A gearmotor drives the wheel of an indoor robot through a bearing block. This part holds the motor on the block. Twenty a year are wanted.

Requirements, from the gearhead's mounting face:
- Gearhead: 42 mm across, pilot 28 mm across and 2 mm high, four M4 threads 10 mm deep on a 35 mm circle.
- The gearhead's shaft is already centred in the wheel's axle, whose 27 mm head begins 8 mm from the face.
- Bearing block: a flat flange 78 mm across. Four M5 screws come through it from the wheel's side, in 5.5 mm holes on a 65 mm circle, turned 45 degrees from the M4 threads. Nobody can reach behind them with a spanner.
- A loose sleeve in the block, 36 mm inside and 41.9 mm outside, must bear on this part's flat face.
- Peak torque is 11.3 N m.

Everything here lies in two parallel faces, so a disc laser-cut from 6 mm 6061-T6 does the job. It is 78 mm across like the flange, and leaves 2 mm before the axle's head.

The M5 holes are tapped in the plate itself, because no nut can be held behind it. Peak torque puts only 11.3 / (4 x 0.0325) = 87 N on each M5 screw and 161 N on each M4.

The M4 heads fall right under the sleeve, so they are countersunk flush. Their cones break into the centre hole over the top 1.1 mm; the gearhead's pilot fills only the 2 mm at the other face, so this does no harm.

The centre hole is 28.3 mm, loose on the pilot. The axle already centres the shaft, so the pilot needs no fit here, and a laser-cut edge is good enough. The countersunk M4 screws fix the gearhead on the plate without play; what lets the shaft find its place is the 0.25 mm that the M5 screws have all round in the block's holes. They are therefore tightened last, with the shaft in the axle.

The model, in CadQuery:

```python
"""Motor plate."""

import cadquery as cq

CLEAR = {2: 2.4, 2.5: 2.9, 3: 3.4, 4: 4.5, 5: 5.5, 6: 6.6, 8: 9}  # clearance holes
PLATE_T = 6
BLOCK_FLANGE = 78
BLOCK_CIRCLE = 65
GEARHEAD_CIRCLE = 35
GEARHEAD_PILOT = 28
PILOT_PLAY = 0.3  # of the gearhead in the motor plate's cut hole; its shaft centres it in the axle


def countersink(spots, d):
    """For ISO 10642 screws."""
    return spots.cskHole(CLEAR[d], 2 * 1.12 * d, 90)


plate = (
    cq.Workplane("XY")
    .circle(BLOCK_FLANGE / 2)
    .circle((GEARHEAD_PILOT + PILOT_PLAY) / 2)
    .polarArray(BLOCK_CIRCLE / 2, 45, 360, 4)
    .circle(5 / 2)
    .extrude(PLATE_T)
)
plate = countersink(
    plate.faces(">Z").workplane(origin=(0, 0, PLATE_T)).polarArray(GEARHEAD_CIRCLE / 2, 0, 360, 4), 4
)

result = plate
```
